- The removable floor of a 1,200 × 800 mm suction plate. It meters air to each suction cell and carries the cells' foam.
- Datum: the sheet's middle.
- Below: foam with 12 × 8 cells at 96 × 94 mm pitch, walls 10 mm, corner radius 10 mm.
- Above: 24 air tubes, 62 mm in bore, in a 6 × 4 grid at 192 × 188 mm. Each stands over a point where four cells meet.
- 15 small cups in the foam, in a 5 × 3 grid at the same pitch, draw from the chamber around the tubes.
- 28 M6 posts above, at (±48, ±47) and at (±144, ±336, ±528; ±141, ±329).
- An uncovered cell may take at most 17 l/s at 0.12 bar.
- Load: a 350 kg layer. Comes off for cleaning.
- 300 a year.

All the work is in the hole pattern, so this is one flat 3 mm sheet of 5052-H32, laser cut in a single run.

Each of the 96 cells gets its own 15 mm throttle. At 0.12 bar air enters at about 140 m/s; with a flow factor of 0.6, 177 mm² pass 15 l/s, inside the limit. One missing carton therefore does not empty its neighbours.

The throttles sit 15 mm each way from a tube's middle. That is the centre of the cell's corner radius, so 2.5 mm of sheet remain to the foam. Their far edges lie 28.7 mm out, within the tube's 31.

Fifteen 8 mm holes feed the cups.

The 28 screw holes are 7 mm and lie in the middle of cells, so a key reaches the heads from below without disturbing the foam. The layer's 3.4 kN comes to about 120 N a screw.

CAD program (CadQuery, mm):

```python
"""Suction sheet."""

import cadquery as cq


def corners(x, y):
    return [(a * x, b * y) for a in (-1, 1) for b in (-1, 1)]


SUCTION = (1200, 800)
SUCTION_SHEET = 3
CELLS, CELL_PITCH, CELL_LAND, CELL_CORNER, THROTTLE = (12, 8), (96, 94), 10, 10, 15
CELL_TUBES = (2 * CELL_PITCH[0], 2 * CELL_PITCH[1], CELLS[0] // 2, CELLS[1] // 2)  # each feeds the four cells that meet under it
SHEET_PORTS = (2 * CELL_PITCH[0], 2 * CELL_PITCH[1], CELLS[0] // 2 - 1, CELLS[1] // 2 - 1)  # they hold slip sheets
SHEET_POSTS = [p for i, k in ((0.5, 0.5), *((i, k) for i in (1.5, 3.5, 5.5) for k in (1.5, 3.5))) for p in corners(i * CELL_PITCH[0], k * CELL_PITCH[1])]  # their screws are reached through the cells
SHEET_PORT = (8, 30)

throttle_spacing = CELL_LAND + 2 * CELL_CORNER

result = (
    cq.Workplane("XY")
    .box(*SUCTION, SUCTION_SHEET, centered=(True, True, False))
    .faces(">Z")
    .workplane(origin=(0, 0, SUCTION_SHEET))
    .tag("top")
    .rarray(*CELL_TUBES)
    .rect(throttle_spacing, throttle_spacing, forConstruction=True)
    .vertices()
    .hole(THROTTLE)
    .workplaneFromTagged("top")
    .rarray(*SHEET_PORTS)
    .hole(SHEET_PORT[0])
    .workplaneFromTagged("top")
    .pushPoints(SHEET_POSTS)
    .hole(7)
)
```
